Inside a control console, upright sheets of 2 or 3 mm meet thick side cheeks at right angles, and something has to tie each sheet to its cheek. Taking the lower cheek screw as zero, the cheek has M4 threads at 0 and 85 mm height and takes 8 mm of an M4 x 20 screw. The sheet has clearance holes at 20 and 100 mm for M4 x 10 screws, put in from its far side, where no nut can be reached. The cheek's threads lie 6 mm from the sheet's face, and the sheet's holes 6 mm from the cheek's. Free height runs from -20 to 124 mm. The same piece should serve at left and right, front and rear: four corners a console, 160 pieces a year. Each carries less than 30 N. Nobody sees it.

Cheek and sheet stand square to each other, so a square bar with holes in two directions joins them. It is sawn from 12 mm 6061 bar, 130 mm long, drilled, tapped and anodised; a folded angle would need nuts behind the sheet.

The 12 mm also sets the screw: an M4 x 20 passes it and leaves the 8 mm that the cheek wants. Those two holes are 4.5 mm, at 15 and 100 mm from the lower end.

Across them run two M4 threads, at 35 and 115 mm. They lie at least 15 mm from the other pair, so no screws meet. Every hole goes right through, so one piece fits all four corners. An M4 x 10 finds 7 to 8 mm of thread, plenty for 30 N.

The part in FreeCAD (millimetres):

```python
"""Cleat. Its lower end is at z = 0, so the lower cheek screw, the brief's zero, is at z = 15."""

import FreeCAD as App
import Part
from FreeCAD import Vector

CLEAT = 12
CLEAT_L = 130
CLEAT_FIX, CLEAT_TAP = (15, 100), (35, 115)  # along a cleat
CLEAR = {2: 2.4, 3: 3.4, 4: 4.5, 5: 5.5, 8: 9}
PX = Vector(1, 0, 0)
PY = Vector(0, 1, 0)

cleat = Part.makeBox(CLEAT, CLEAT, CLEAT_L, Vector(-CLEAT / 2, -CLEAT / 2, 0))
holes = [Part.makeCylinder(CLEAR[4] / 2, CLEAT, Vector(0, -CLEAT / 2, z), PY) for z in CLEAT_FIX]
holes += [Part.makeCylinder(4 / 2, CLEAT, Vector(-CLEAT / 2, 0, z), PX) for z in CLEAT_TAP]

result = cleat.cut(holes)
Part.show(result)
```
